A fan motor needs a removable rear cover that supports the rear bearing and cools the driver. Distances run from the barrel's rear rim, positive rearward; angles run anticlockwise from x, seen from behind.

- Barrel: 112 mm bore, 6.5 mm deep, sealed by an O-ring 108 × 1.5 mm. Ribs 6 mm wide end at −8; only the bay between those at 60° and 94° may accept the cover.
- Bearing: 32 mm outside, from −2.1 to 6.9, free to slide, loaded with up to 130 N radially. Behind it lie a spring (1.6 mm, 50 N) and a 0.5 mm shim.
- Driver board: 100 mm across with a 42 mm bore, from −2 to −0.4.
- Chips, tops at 0.6: a 46 × 6 mm row centred 33 mm from the axis at 270°, and a 7 mm square at x 35, y 2. Soft pads 3 mm thick, 48 × 8 and 8 × 8 mm, want 0.65 mm of squeeze.
- Three M3 × 50 sealing screws at 15°, 135° and 255° on a 96.6 mm circle, tips at −44.
- Connector shell: M16 × 1.5, 36 mm from the axis at 90°, hexagon seated at 12.
- Splashing water; 20,000 a year.

Cooling asks for metal close to the chips, while the bearing and connector need depth. Die-cast A380 gives both in one piece. Two raised seats come down to 2.95 mm behind the rim. There each 3 mm pad is squeezed to 2.35 mm over the chips, and a 0.4 mm recess keeps it in place. The seats are cored from behind, which avoids thick lumps and leaves cooling ribs behind the row.

The bearing's seat is bored to 32.02 mm so that the ring can slide under its spring. It is turned in one setting with the spigot and the O-ring groove.

A 50 mm screw with its tip at −44 puts the head's seat at 6 mm, so the heads sink into 3 mm pockets. A tongue reaches to −10, 2 mm in between the ribs, and finds only the wide bay. The connector's boss gives 5.5 mm of thread and a flat land for its seal. The rim is chamfered to 102 mm at the back.

The model, in CadQuery:

```python
"""Rear cover. z runs rearward, and the barrel's rear rim lies at z = 49."""

import math
import cadquery as cq

STOCK, MOUTH_STOCK = 0.5, 0.3  # left on machined faces; less on the spigot and in the bearing's seat
OUTER_DRAFT, CORE_DRAFT, BOSS_DRAFT = 0.7, 1.3, 3
WALL, CAST_ROUND, LEAD_IN = 2.5, 0.8, 0.5
COVER_D = 126
RIM_T = 4.5
CUP_D = 117.8
SEAM_Z = 49
REAR_BORE = 112
RIBS = 12
RIB_W = 6
RIB_END_Z = 41
KEY_RIB = 3
KEY_SHIFT = 4
RIB_ANGLES = [k * 360 / RIBS + KEY_SHIFT * (k == KEY_RIB) for k in range(RIBS)]
GROOVE_DEPTH = 1.15
GROOVE_W = 2
SPIGOT_PLAY = 0.04
REAR_GROOVE_Z = 44.5
BACK_Z, BACK_D, BACK_LAND = 58, 102, 0.3
FLOOR_Z = BACK_Z - WALL
BACK_BOSS_D, BACK_BOSS_Z, REAR_HUB_D, REAR_HUB_Z = 40, 61, 37.5, 46
REAR_SPIGOT_BORE, REAR_SPIGOT_Z, TONGUE_Z, TONGUE_T, TONGUE_PLAY = 105.8, 43, 39, 1.8, 0.5  # its tongue enters the key bay
TIES = (15, 135, 255)
TIE_R = 48.3
TIE_SEAT_Z = 55
TIE_POCKET = 7.6
TIE_HOLE = 3.2
BEARING_OD = 32
SEAT_SLIDE = 0.02
SHIM_ID = 22
SEAT_FLOOR_Z = BACK_BOSS_Z - WALL - STOCK
SHEET_T, SHEETS, STACK_Z = 0.5, 44, 16
STACK = SHEETS * SHEET_T
STACK_END_Z = STACK_Z + STACK
SLOT_CORNER = 0.4
POST_H = 9
BOARD_T = 1.6
BOARD_Z = STACK_END_Z + POST_H
BOARD_TOP_Z = BOARD_Z + BOARD_T
BRIDGE_Y = -33
FET_H = 1
CHIP = (35, 2)
PAD_L, PAD_W, PAD_T, PAD_CORNER, PAD_SQUEEZE, PAD_RECESS = 48, 8, 3, 1.5, 0.65, 0.4  # soft gap pads, 3 W/m K
PAD_SEAT_Z = BOARD_TOP_Z + FET_H + PAD_T - PAD_SQUEEZE
SINK_POCKETS, SINK_POCKET_PITCH = 5, 10
INLET_R, INLET_ANGLE, INLET_BOSS_D = 36, 90, 22
SHELL_THREAD = 16
SHELL_PITCH = 1.5


def tan(degrees):
    return math.tan(math.radians(degrees))


def polar(r, degrees):
    return r * math.cos(math.radians(degrees)), r * math.sin(math.radians(degrees))


def turned(*points, rounds=None):
    """A solid of revolution about z from (radius, z) corners; rounds gives the radius at some of them, by index."""
    section = cq.Sketch().polygon([*points, points[0]])
    for k, radius in (rounds or {}).items():
        corner = cq.selectors.NearestToPointSelector((*points[k], 0))
        section = section.reset().vertices(corner).fillet(radius)
    return cq.Workplane("XZ").placeSketch(section.reset()).revolve(360, (0, 0, 0), (0, 1, 0))


def ring(bore, outside, height):
    return cq.Workplane("XY").circle(outside / 2).circle(bore / 2).extrude(height)


def drafted(start, end, origin, height):
    """A solid between two plans, the first at the origin and the second at the given height above it."""
    return cq.Workplane("XY", origin=origin).placeSketch(start, end.moved(cq.Location((0, 0, height)))).loft()


def rounded_block(x, y, z, length, width, corner, height, taper):
    """A drafted block with rounded corners, drawn at depth z."""
    inset = abs(height) * tan(taper)
    start, end = (
        cq.Sketch().rect(length - 2 * d, width - 2 * d).vertices().fillet(corner - d).reset()
        for d in (0, inset)
    )
    return drafted(start, end, (x, y, z), height)


def placed(part, points):
    """Copies of a part, shifted to each of the points."""
    return cq.Workplane("XY").pushPoints(points).eachpoint(lambda loc: part.val().moved(loc))


def edges_near(spot, length, z):
    """Selects the edges at depth z around a thermal pad."""
    x, y = spot
    return cq.selectors.BoxSelector((x - length, y - PAD_W, z - 0.01), (x + length, y + PAD_W, z + 0.01))


def cup_radius(z):
    return CUP_D / 2 - (z - RIM_T) * tan(OUTER_DRAFT)


def rib_width(z):
    return RIB_W + 2 * (RIB_END_Z - z) * tan(CORE_DRAFT)


def key_plan(inner, outer, z, play, inset=0):
    """A tongue that fills the wide bay between two ribs at depth z; inset draws all its sides in."""
    start, end = RIB_ANGLES[KEY_RIB - 1:KEY_RIB + 1]
    middle = (start + end) / 2
    inner, outer, half = inner + inset, outer - inset, rib_width(z) / 2 + play + inset
    a_in, a_out = (math.degrees(math.asin(half / r)) for r in (inner, outer))
    return (
        cq.Sketch()
        .arc(polar(outer, start + a_out), polar(outer, middle), polar(outer, end - a_out))
        .segment(polar(outer, end - a_out), polar(inner, end - a_in))
        .arc(polar(inner, end - a_in), polar(inner, middle), polar(inner, start + a_in))
        .segment(polar(inner, start + a_in), polar(outer, start + a_out))
        .assemble()
        .reset()
        .vertices()
        .fillet(SLOT_CORNER - inset)
        .reset()
    )


def rear_cover_casting():
    # The chamfer's inner face runs parallel to the outer one, a wall's thickness away
    edge, face, spigot, inside, seat = cup_radius(SEAM_Z), SEAM_Z - STOCK, REAR_BORE / 2 + MOUTH_STOCK, REAR_SPIGOT_BORE / 2, BEARING_OD / 2 - MOUTH_STOCK
    lean, slope = tan(BOSS_DRAFT), (edge - BACK_D / 2) / (BACK_Z - SEAM_Z - BACK_LAND)
    toe, heel = BACK_D / 2 + WALL * (slope - math.hypot(1, slope)), inside - (FLOOR_Z - REAR_SPIGOT_Z) * lean
    boss, seat_floor = BACK_BOSS_D / 2, SEAT_FLOOR_Z - STOCK
    cover = turned(
        (0, BACK_BOSS_Z), (boss, BACK_BOSS_Z), (boss + (BACK_BOSS_Z - BACK_Z) * lean, BACK_Z), (BACK_D / 2, BACK_Z), (edge, SEAM_Z + BACK_LAND), (edge + 0.02, face),
        (spigot + 0.2, face), (spigot, REAR_SPIGOT_Z), (inside, REAR_SPIGOT_Z), (heel, FLOOR_Z - (heel - toe) / slope), (toe, FLOOR_Z),
        (REAR_HUB_D / 2 + (FLOOR_Z - REAR_HUB_Z) * lean, FLOOR_Z), (REAR_HUB_D / 2, REAR_HUB_Z), (seat, REAR_HUB_Z), (seat - (seat_floor - REAR_HUB_Z) * lean, seat_floor),
        (SHIM_ID / 2 + 1, seat_floor), (SHIM_ID / 2, BACK_BOSS_Z - WALL), (0, BACK_BOSS_Z - WALL),
        rounds={2: STOCK, 6: STOCK, 9: CAST_ROUND, 10: CAST_ROUND, 11: 2 * CAST_ROUND, 14: CAST_ROUND})
    root, tip = (
        key_plan(inside + 0.1, inside + 0.1 + TONGUE_T, TONGUE_Z, TONGUE_PLAY, inset)
        for inset in (0, (REAR_SPIGOT_Z - TONGUE_Z) * lean)
    )
    cover = cover.union(drafted(root, tip, (0, 0, REAR_SPIGOT_Z), TONGUE_Z - REAR_SPIGOT_Z))
    # Raised seats of the two thermal pads, cored from behind between cooling ribs
    for spot, length, pockets in (((0, BRIDGE_Y), PAD_L, SINK_POCKETS), (CHIP, PAD_W, 1)):
        cover = cover.union(rounded_block(
            *spot, PAD_SEAT_Z - PAD_RECESS, length + 4, PAD_W + 4, PAD_CORNER + 2, FLOOR_Z - PAD_SEAT_Z + 1, -2 * BOSS_DRAFT))
        cover = cover.edges(edges_near(spot, length, FLOOR_Z)).fillet(CAST_ROUND)
        cover = cover.cut(rounded_block(
            *spot, PAD_SEAT_Z - PAD_RECESS, length + 0.6, PAD_W + 0.6, PAD_CORNER + 0.3, PAD_RECESS, 15))
        for k in range(pockets):
            x = spot[0] + (k - (pockets - 1) / 2) * SINK_POCKET_PITCH
            cover = cover.cut(rounded_block(
                x, spot[1], BACK_Z, SINK_POCKET_PITCH - 2, PAD_W, 2, PAD_SEAT_Z + WALL - BACK_Z, 2 * BOSS_DRAFT))
        cover = cover.edges(edges_near(spot, length, PAD_SEAT_Z + WALL)).fillet(CAST_ROUND)
    # Pockets for the tie screws' heads
    pocket = TIE_POCKET / 2
    ties = [polar(TIE_R, a) for a in TIES]
    tie_boss = turned((0, TIE_SEAT_Z - WALL), (pocket + 1.5, TIE_SEAT_Z - WALL), (pocket + 2.2, TIE_SEAT_Z + WALL), (0, TIE_SEAT_Z + WALL))
    envelope = turned((0, SEAM_Z), (edge - 1, SEAM_Z), (BACK_D / 2 - 1, BACK_Z), (0, BACK_Z))
    cover = cover.union(envelope.intersect(placed(tie_boss, ties)))
    cover = cover.cut(placed(
        turned((0, TIE_SEAT_Z), (pocket, TIE_SEAT_Z), (pocket + 0.3, BACK_Z), (0, BACK_Z), rounds={1: STOCK}), ties))
    # Boss of the connector with its cored hole
    land, cored = INLET_BOSS_D / 2, (SHELL_THREAD - SHELL_PITCH) / 2 - 0.4
    inlet = [polar(INLET_R, INLET_ANGLE)]
    cover = cover.union(placed(
        turned((0, BACK_Z), (land + 1.2, BACK_Z), (land + 0.3, BACK_Z + 0.9), (land, BACK_BOSS_Z), (0, BACK_BOSS_Z)), inlet))
    return cover.cut(placed(
        turned((0, BACK_Z - 1), (cored - 0.3, BACK_Z - 1), (cored, BACK_BOSS_Z), (0, BACK_BOSS_Z), rounds={1: CAST_ROUND}), inlet))


spigot, seat = (REAR_BORE - SPIGOT_PLAY) / 2, (BEARING_OD + SEAT_SLIDE) / 2
cover = rear_cover_casting()
# Rim, spigot, O-ring groove and bearing seat, turned in one setting
cover = cover.cut(turned((spigot, SEAM_Z), (COVER_D, SEAM_Z), (COVER_D, REAR_SPIGOT_Z), (spigot - LEAD_IN, REAR_SPIGOT_Z), (spigot, REAR_SPIGOT_Z + LEAD_IN)))
cover = cover.cut(ring(REAR_BORE - 2 * GROOVE_DEPTH, COVER_D, GROOVE_W).translate((0, 0, REAR_GROOVE_Z)))
cover = cover.cut(turned((0, REAR_HUB_Z), (seat + LEAD_IN, REAR_HUB_Z), (seat, REAR_HUB_Z + LEAD_IN), (seat, SEAT_FLOOR_Z), (0, SEAT_FLOOR_Z)))
cover = cover.cut(
    cq.Workplane("XY", origin=(0, 0, TIE_SEAT_Z))
    .pushPoints([polar(TIE_R, a) for a in TIES])
    .circle(TIE_HOLE / 2)
    .extrude(-WALL)
)
cover = cover.cut(
    cq.Workplane("XY", origin=(*polar(INLET_R, INLET_ANGLE), FLOOR_Z))
    .circle(SHELL_THREAD / 2)
    .extrude(BACK_BOSS_Z - FLOOR_Z)
)

result = cover
```
